- Fixed housing under a turning camera. Heights run from the shelf it stands on; the pan axis is the origin.
- A 6802 bearing (15 × 24 × 5) lies from 33 to 38 and carries the camera.
- Pan stepper inside: ears' top face at 26, 4.2 ear holes at (±17.5, −8), shaft up.
- The camera's skirt turns above 38.6, radius 42. A rib 3 thick under it, at radius 31 to 40.5, points to −y at rest. It must be stopped 2 degrees beyond ±135.
- Two screws in the skirt at (−28.5, ±9) are driven from below.
- Floor disc, 93.2 across: three screw bosses at radius 42 (0, 180, 270 degrees), tops at 5.
- Nine thin wires rise near (−22, 14). A 5 V plug enters at +y, 14 up.
- Indoors, in full view. One a year.

A single curved shell with posts, a bearing seat and stops inside is a job for sintered PA12, lacquered gloss black because people see it.

The wall is 2 mm and the roof 2.5. A print can't hold a press fit, so the bearing's seat is 24.4 across and epoxy fills the gap. A lip of 21.5 bore carries the outer ring from below.

Two posts come down to 26 for the stepper's ears, and three blocks at radius 42 take the floor's tapping screws. On the roof two 4 mm pegs stand at radius 34, 143 degrees each side of −y. Peg and rib touch about 6 degrees before their centres meet, so the camera stops at 137.

One 6 mm hole at (−28.5, −9) serves both skirt screws, since turning the camera brings the second over it. An 8 mm hole passes the wires, and a 13 mm square opening the plug.

CAD program (FreeCAD, mm):

```python
"""Camera base."""

from math import cos, radians, sin

import FreeCAD as App
import Part
from FreeCAD import Vector

PILOT_29 = 2.3
EPOXY_PLAY = 0.4
LEAD_IN = 0.5
BOARD_T = 1.6
CAMERA_WALL = 2
CAMERA_BASE_H = 38
BASE_PROFILE = [(49, 0), (50, 8), (48.5, 20), (46, 29), (42.5, CAMERA_BASE_H)]
BASE_BOLT_R = 42
BASE_BOLT_ANGLES = (0, 180, 270)
BASE_PAD_H = 5
NECK_BEARING_D = 24
NECK_BEARING_W = 5
PAN_MOTOR_Z = 26
PAN_BOARD_Z = 6.5
BASE_WIRE_AT = (-22, 14)
PAN_STOP_R = 34
PAN_STOP_D = 4
PAN_STOP_H = 3.5
PAN_STOP_ANGLE = 143
ARM_BOLTS = [(-28.5, -9), (-28.5, 9)]
STEPPER_OFFSET = 8  # shaft axis from the can's centre
STEPPER_EAR_PITCH = 35  # between the two screw holes


def polar(radius, angle, centre=(0, 0)):
    return centre[0] + radius * cos(radians(angle)), centre[1] + radius * sin(radians(angle))


def pegs(points, diameter, z0, z1):
    return [Part.makeCylinder(diameter / 2, z1 - z0, Vector(x, y, z0)) for x, y in points]


STEPPER_HOLES = [(x * STEPPER_EAR_PITCH / 2, -STEPPER_OFFSET) for x in (-1, 1)]
BASE_BOLTS = [polar(BASE_BOLT_R, a) for a in BASE_BOLT_ANGLES]


def camera_base_body(inset):
    p = [Vector(r - inset, 0, z) for r, z in BASE_PROFILE]
    spline = Part.BSplineCurve()
    spline.interpolate(p)
    rest = Part.makePolygon([p[-1], Vector(0, 0, CAMERA_BASE_H), Vector(0, 0, 0), p[0]])
    profile = Part.Face(Part.Wire([spline.toShape()] + rest.Edges))
    return profile.revolve(Vector(0, 0, 0), Vector(0, 0, 1), 360)


seat, roof = CAMERA_BASE_H - NECK_BEARING_W, CAMERA_BASE_H - 2.5
cavity = camera_base_body(CAMERA_WALL).common(Part.makeCylinder(60, roof))
base = camera_base_body(0).cut(cavity)

adds = []
for angle in BASE_BOLT_ANGLES:
    pad = Part.makeBox(10, 8, 13, Vector(BASE_BOLT_R + 1.5 - 5, -4, BASE_PAD_H))
    pad.rotate(Vector(0, 0, 0), Vector(0, 0, 1), angle)
    adds.append(pad)
adds += pegs([(0, 0)], NECK_BEARING_D + 6, seat - 1.5, roof)
adds += pegs(STEPPER_HOLES, 7, PAN_MOTOR_Z, roof)
adds += pegs([polar(PAN_STOP_R, side * PAN_STOP_ANGLE - 90) for side in (-1, 1)], PAN_STOP_D, roof, CAMERA_BASE_H + PAN_STOP_H)  # the pan counts its steps from these
for shape in adds:
    base = base.fuse(shape)
base = base.removeSplitter()

bores = pegs([(0, 0)], NECK_BEARING_D + EPOXY_PLAY, seat, CAMERA_BASE_H)
bores += pegs([(0, 0)], NECK_BEARING_D - 2.5, seat - 2, seat)
bores.append(Part.makeCone((NECK_BEARING_D + EPOXY_PLAY) / 2, (NECK_BEARING_D + EPOXY_PLAY) / 2 + LEAD_IN, LEAD_IN, Vector(0, 0, CAMERA_BASE_H - LEAD_IN)))
bores += pegs(STEPPER_HOLES, PILOT_29, PAN_MOTOR_Z, PAN_MOTOR_Z + 10)
bores += pegs(BASE_BOLTS, PILOT_29, BASE_PAD_H, BASE_PAD_H + 10)
bores += pegs([BASE_WIRE_AT], 8, roof - 1, CAMERA_BASE_H)
bores += pegs(ARM_BOLTS[:1], 6, roof - 1, CAMERA_BASE_H)  # a driver reaches the skirt's two screws from below
bores.append(Part.makeBox(13, 12, 13, Vector(-6.5, 48 - 6, PAN_BOARD_Z + BOARD_T + 6 - 6.5)))  # 5 V barrel socket
for shape in bores:
    base = base.cut(shape)

result = base.removeSplitter()
Part.show(result)
```
